A camera ball tilts on two short hollow shafts, one on each side; both are the same part. Distances run outward along the tilt axis from the ball's centre.

- The camera frame's cheek ends at 16 mm. It is 3 mm thick, with an 8 mm hole and three M2 threads on an 18 mm circle.
- The ball's shell leaves a 24.6 mm opening round the shaft.
- A lip seal for a 12 mm shaft lies at 20.5 to 21.5 mm.
- A motor rotor, or on the other side a magnet, with a 10 mm bore is bonded on from 23.5 mm; the rotor is 6 mm long.
- A bearing of 8 × 16 × 5 mm starts at 32 mm.
- A camera lead of 1.7 mm passes through and twists by 135 degrees.
- In a landing each shaft bears about 12 N.
- Salt reaches the seal. Yearly need: 400.

With only 12 N to carry, strength hardly matters; true running does. Bearing journal and rotor seat are therefore turned in one chucking from 6061-T6. The part is then held on that seat while pilot and flange face are cut.

The diameters step down outward, so that seal, rotor and bearing slide on in turn. A 7.98 mm pilot, 2.5 mm long, centres the part in the frame's 8 mm hole. A 24 mm flange, 2 mm thick, takes three M2 screws and clears the shell by 0.3 mm all round. The 12 mm length carries the lip, and its shoulder at 23.5 mm stops the rotor or magnet. Their seat is 9.97 mm, which leaves a film for glue. The step at 32 mm locates the bearing on an 8 mm journal as long as the bearing is wide.

The 5 mm bore gives the lead room to twist, and leaves 1.5 mm of wall at the journal.

The model, in build123d:

```python
"""Trunnion."""

import math
from build123d import *

LEAD_IN = 0.3
CLEAR = {2: 2.2, 2.5: 2.7, 3: 3.4, 4: 4.5}  # clearance holes
DRUM_HALF = 18
TRUNNION_FROM, TRUNNION, TRUNNION_BORE, TRUNNION_PCD = 13.5, [(7.98, 2.5), (24, 2), (12, 5.5), (9.97, 8.5), (8, 5)], 5, 18  # diameter, length
DOWN = (Align.CENTER, Align.CENTER, Align.MAX)


def ring(pcd, count, start=0):
    """Places on a pitch circle."""
    return [(pcd / 2 * math.cos(a), pcd / 2 * math.sin(a)) for a in (math.radians(start + 360 * k / count) for k in range(count))]


def hole(d, depth):
    """A flat-bottomed hole down from the current places."""
    Cylinder(d / 2, depth, align=DOWN, mode=Mode.SUBTRACT)


def stepped(z, steps, way=1):
    """Radius and height along a stepped shaft (way 1) or bore (way -1), with a lead-in on each proud corner; grooves keep square edges."""
    points, grooves = [], [k for k in range(1, len(steps) - 1) if way > 0 and steps[k - 1][0] == steps[k + 1][0] > steps[k][0]]
    for k, (d, length) in enumerate(steps):
        r, edge = d / 2, min(LEAD_IN, length / 3)
        first, last = (not 0 <= n < len(steps) or ((d - steps[n][0]) * way > 1 and n not in grooves) for n in (k - 1, k + 1))
        points += [(r - way * edge, z), (r, z + edge)] if first else [(r, z)]
        z += length
        points += [(r, z - edge), (r - way * edge, z)] if last else [(r, z)]
    return points


def turned(outside, bore):
    with BuildPart() as blank:
        with BuildSketch(Plane.XZ):
            Polygon(*outside, *reversed(bore), align=None)
        revolve()
    return blank.part


TRUNNION_SCREWS = ring(TRUNNION_PCD, 3)

with BuildPart() as trunnion:
    add(turned(stepped(TRUNNION_FROM, TRUNNION), stepped(TRUNNION_FROM, [(TRUNNION_BORE, sum(length for _, length in TRUNNION))], -1)))
    with Locations(*((x, y, DRUM_HALF) for x, y in TRUNNION_SCREWS)):
        hole(CLEAR[2], TRUNNION[1][1])

result = trunnion.part
```
